A camera of up to 0.8 kg rides in a frame that hangs from one side on a gimbal's pitch motor. This upright is the side that bolts to the motor. Its flange has four M3 threads on a 15 mm square and an 8.9 mm spigot, 1.5 mm high; the camera's flank is 20 mm from the flange's face, and a 2.4 mm lead comes out of the spigot between them. The frame's top bar is 24 mm wide here and seats 40 mm above the pitch axis, with a 4.5 mm slot for an M4 knob 5.5 mm ahead of it and a 4.1 mm slot for a 4 mm pin 6.5 mm behind. The bottom bar seats 51.3 mm below, with slots for M3 screws at the same places. The slots of both bars run sideways, and let the camera shift 4 mm toward the motor or away from it. Cameras differ, so the frame must shift 4 mm up or down to balance. A landing loads the frame with 108 N, 62 mm from the flange. Yearly need: 60.

Balance sets the features. The spigot and all four screws run in upright slots, ±4 mm long, so the bar slides on the spigot without tipping and is then clamped.

The slots also set the strength. Of the 24 mm width only about 8 mm remains at the worst height. At 9.5 mm thickness, the landing's 6.7 N m gives about 55 MPa there, even if one end of the bar takes it all. That is a fifth of what 6061-T6 bears. The thickness also leaves 10.5 mm to the camera for screw heads and a lead, and 6.5 mm when the camera is shifted fully toward the motor; a 2 mm head and the lead need 4.4 mm.

The bar is milled from the camera's side, so all slots come in one set-up and agree with each other. The ends are then worked in a jig: two M3 threads below, and above an M4 thread between two cheeks. The cheeks set the top bar's angle. A pin beside the knob wouldn't: both slots run sideways, and with the knob loose the top bar would turn about 13 degrees either way. So the top end widens to 30.1 mm over the last 5 mm below the top bar's seat, and carries the cheeks in place of the pin, 3 mm thick and 3 mm high, with 24.1 mm between them, milled from above; they hold the top bar's flanks to within a degree, and the knob only has to clamp. The top bar's slot for the pin stays empty.

The model, in CadQuery:

```python
"""Side bar. It slides up and down on the pitch drive's pilot.

The origin lies on the pitch axis, in the middle of the camera; the flange's face is y = 62, x points aft and z up.
"""

import cadquery as cq

UP = (0, 0, 1)
DOWN = (0, 0, -1)
SIDES = (1, -1)
PITCH = {2: 0.4, 2.5: 0.45, 3: 0.5, 4: 0.7, 5: 0.8, 6: 1.0}  # ISO metric coarse
CLEAR = {2: 2.4, 2.5: 2.9, 3: 3.4, 4: 4.5, 5: 5.3, 6: 6.6}


def corners(x, y):
    return [(a * x, b * y) for a in SIDES for b in SIDES]


FLANGE_PILOT = 9
FLANGE_SCREWS = corners(7.5, 7.5)
PITCH_Y = 62
CAMERA_BOTTOM = -25
CAMERA_H = 65
CAMERA_TOP = CAMERA_BOTTOM + CAMERA_H
TRIM = 4  # to each side
BAR_W = 24
BAR_T = 9.5
SHOE_BOTTOM = CAMERA_BOTTOM - 26
CAGE_BOTTOM = SHOE_BOTTOM - 0.3  # the bottom bar seats here
SIDE_BAR_Y = PITCH_Y - BAR_T / 2
BAR_SCREWS, BAR_THREAD, BAR_WINDOW_Z, BAR_WINDOW_D = (-5.5, 6.5), 8.5, 21, 11
CHEEK_GAP, CHEEK_T, CHEEK_H, HEAD_H = BAR_W + 0.1, 3, 3, 5  # the cheeks stand on a wider head, and set the top bar's angle


def at(point, out=UP):
    """A workplane on a face, with z pointing out of the material."""
    return cq.Workplane(cq.Plane(origin=point, xDir=(1, 0, 0), normal=out))


def drilled(body, face, points, diameter, depth):
    return body.copyWorkplane(face).pushPoints(points).hole(diameter, depth)


def tapped(body, face, points, size, depth):
    """Blind threads, drilled three pitches deeper."""
    body = drilled(body, face, points, size, depth)
    return drilled(body, face, points, size - PITCH[size], depth + 3 * PITCH[size])


def trim_slots(body, points, width):
    return body.pushPoints(points).slot2D(2 * TRIM + width, width, 90).cutThruAll()


bar = (
    cq.Workplane("XZ", origin=(0, PITCH_Y, 0))
    .moveTo(0, (CAMERA_TOP + CAGE_BOTTOM) / 2)
    .rect(BAR_W, CAMERA_TOP - CAGE_BOTTOM)
    .extrude(BAR_T)
    .moveTo(0, CAMERA_TOP + (CHEEK_H - HEAD_H) / 2)
    .rect(CHEEK_GAP + 2 * CHEEK_T, HEAD_H + CHEEK_H)
    .extrude(BAR_T)
    .moveTo(0, CAMERA_TOP + CHEEK_H / 2)  # the top bar's seat
    .rect(CHEEK_GAP, CHEEK_H)
    .cutThruAll()
)
bar = trim_slots(bar, [(0, 0)], FLANGE_PILOT + 0.1)
bar = trim_slots(bar, FLANGE_SCREWS, CLEAR[3])
bar = bar.moveTo(0, BAR_WINDOW_Z).circle(BAR_WINDOW_D / 2).cutThruAll()
bar = tapped(bar, at((0, SIDE_BAR_Y, CAGE_BOTTOM), DOWN), [(x, 0) for x in BAR_SCREWS], 3, BAR_THREAD)
bar = tapped(bar, at((0, SIDE_BAR_Y, CAMERA_TOP)), [(BAR_SCREWS[0], 0)], 4, BAR_THREAD + 1)

result = bar
```
